The oil tank on our carrier has a bought level gauge, and the tank's 4 mm wall is too thin to hold its bolts. Please design what they screw into, inside the tank.

The gauge is 16 mm thick and is held by two hollow M10 x 30 bolts, 127 mm apart, one above the other. Oil enters the gauge through the lower bolt and air through the upper one, so their inner ends must be open to the tank. The wall has 11 mm clearance holes for them. The tank's floor is 94 mm below the midpoint between the bolts.

The piece is fixed before the tank is closed and can't be reached afterwards. It stands in warm oil for life, up to 42 mm above the midpoint between the bolts; its upper end is in the air above the oil. The bolts are tightened on sealing washers and are taken out now and then for cleaning. We build 12 tanks a year.

Nuts inside a closed tank could never be held, so the threads go into a pad that is welded to the wall.

Of each bolt's 30 mm, the gauge takes 16 and the wall 4. That leaves 10 mm, and the pad is 10 mm thick: the bolts use its full thread, less the thickness of their washers. Both M10 threads go right through, so the lower hollow bolt opens into the oil and the upper one into the air above it.

One pad for both bolts keeps their 127 mm spacing while it is welded. It is 26 x 153 mm, which leaves 13 mm from each hole's centre to the nearest edges, and its lower end stays 17.5 mm above the floor.

The outline is laser-cut from S235, then drilled and tapped. It stays bare, since oil protects it, splashing over its upper end as the carrier drives, and paint could come off.

CAD program (build123d, mm):

```python
"""Sight pad, lying flat: y points up in the tank, z = 10 is the face on its wall, and the origin is midway between the bolts."""

import math
from collections import namedtuple
from build123d import *

Z = Vector(0, 0, 1)
Bore = namedtuple("Bore", "at along d depth pitch blind", defaults=(0, False))


def down(points, d, thickness, pitch=0):
    """Holes straight through a plate that lies on z = 0."""
    return [Bore((x, y, thickness), (0, 0, -1), d, thickness, pitch) for x, y in points]


PITCH = {6: 1, 8: 1.25, 10: 1.5, 12: 1.75, 16: 2}
RIB = 10
SIGHT_BOLTS = 127


def at(origin, z=Z, x=None):
    """The place whose own z, and x, point these ways."""
    return Plane(origin, x_dir=x, z_dir=z).location


def rod(start, end, d, mode=Mode.ADD):
    run = Vector(end) - Vector(start)
    with Locations(at(start, run)):
        Cylinder(d / 2, run.length, align=(Align.CENTER, Align.CENTER, Align.MIN), mode=mode)


def tap_drill(d, pitch):
    """The stock drill for a thread."""
    return round(d - pitch, 1) if d - pitch <= 13 else math.ceil(2 * (d - pitch)) / 2


def drill(holes):
    for hole in holes:
        start, way = Vector(hole.at), Vector(hole.along)
        rod(start, start + way * hole.depth, hole.d, Mode.SUBTRACT)
        if hole.blind:
            core = tap_drill(hole.d, hole.pitch) if hole.pitch else hole.d
            floor = start + way * (hole.depth + 3 * hole.pitch)
            rod(start, floor, core, Mode.SUBTRACT)
            add(Solid.make_cone(core / 2, 0, 0.3 * core, Plane(floor, z_dir=way)), mode=Mode.SUBTRACT)


def plate(outline, thickness, holes=()):
    with BuildPart() as piece:
        extrude(outline.sketch, amount=thickness, dir=Z)
        drill(holes)
    return piece.part


SIGHT_PAD_HOLES = down([(0, way * SIGHT_BOLTS / 2) for way in (-1, 1)], 10, RIB, PITCH[10])
xs = (-13, 13)
ys = (-SIGHT_BOLTS / 2 - 13, SIGHT_BOLTS / 2 + 13)
thickness = RIB
holes = SIGHT_PAD_HOLES
radius = 3

with BuildSketch() as outline:
    with Locations((sum(xs) / 2, sum(ys) / 2)):
        RectangleRounded(xs[1] - xs[0], ys[1] - ys[0], radius)

result = plate(outline, thickness, holes)
```
